- This piece holds the relay lens in an endoscope's arm and lets the fitter centre and focus the picture once.
- Datum: crossing of the arm's and barrel's axes, 45° apart; plus is toward the eye.
- Guide bore: Ø6.03 up to 13, then Ø9.
- Lens: Ø6 × 16, front face at 17.5, needs Ø5.6 clear. It is loaded from the eye end and held with silicone.
- Light comes from a prism with a 3 mm aperture at the crossing.
- Three M2 × 3 screws at 49.7, 120° apart, shift and clamp it. Their outer ends must stay below radius 7.9.
- It slides 1 mm each way before clamping. A prism mount has a flat 1.6 from the barrel's axis, on the arm's side. The eyepiece carrier comes to 52.5.
- Air must get past the lens to a desiccant.
- Steam at 134 °C; 400 a year.

The tube has to pivot at one end and be pushed at the other. Its nose, Ø5.96 in the Ø6.03 bore, has just enough play to tilt. The Ø8 body has 0.5 mm a side in the Ø9 bore, and on it the screws' outer ends lie at radius 7.

Stainless 303 turns cleanly, and blackening keeps the light path dark.

The nose starts at 6.3 mm. Slid fully forward, its bevelled edge still clears the prism mount's flat by 0.1 mm. The body starts at 14, 1 mm behind the bore's step, which is the slide. It ends at 51.5, so the rearmost setting just reaches the carrier's limit.

Inside, the bore steps from Ø4.2 to Ø5.6 and then Ø6.2, where the lens sits on a step at 17.5 with 0.1 mm of silicone round its rear end. The nose keeps a wall of 0.88 mm and the body 0.9 mm. A Ø1.2 cross hole at 16 lets air round the lens.

CAD program (OpenSCAD, mm):

```openscad
// Arm lens tube.

$fn = 96;

GAP = 0.1;
BREAK = 0.2;
BOND = 0.1;
RELAY_D = 6;
RELAY_CLEAR = 5.6;
RELAY_AT = 17.5;
ARM_FLOOR = 13;
// the tube's nose, in the Ø6.03 guide bore
PILOT_D = 5.96;
PILOT_BORE = 4.2;
PILOT_AT = 6.3;
// the tube's body; it slides so far each way to set the focus scale
CELL_D = 8;
CELL_END = 51.5;
CELL_SHIFT = 1;
CELL_STEP = 14.8;
CELL_VENT_AT = 16;
VENT_D = 1.2;

CELL_AT = ARM_FLOOR + CELL_SHIFT;

eps = 0.01;

module pilot() {
    rotate_extrude()
        polygon([
            [0, PILOT_AT],
            [PILOT_D / 2 - GAP, PILOT_AT],
            [PILOT_D / 2, PILOT_AT + GAP],
            [PILOT_D / 2, CELL_AT + eps],
            [0, CELL_AT + eps]
        ]);
}

module body() {
    rotate_extrude()
        polygon([
            [0, CELL_AT],
            [CELL_D / 2 - BREAK, CELL_AT],
            [CELL_D / 2, CELL_AT + BREAK],
            [CELL_D / 2, CELL_END - BREAK],
            [CELL_D / 2 - BREAK, CELL_END],
            [0, CELL_END]
        ]);
}

// a bore from the tube's end down to z = at
module bore(d, at) {
    translate([0, 0, at])
        cylinder(d = d, h = CELL_END - at + eps);
}

module tube() {
    difference() {
        union() {
            body();
            pilot();
        }
        bore(RELAY_D + 2 * BOND, RELAY_AT);
        bore(RELAY_CLEAR, CELL_STEP);
        bore(PILOT_BORE, PILOT_AT - eps);
    }
}

// vapour passes the lens on its way to the desiccant
module vent() {
    translate([0, 0, CELL_VENT_AT])
        rotate([-90, 0, 0])
            cylinder(d = VENT_D, h = CELL_D);
}

difference() {
    tube();
    vent();
}
```
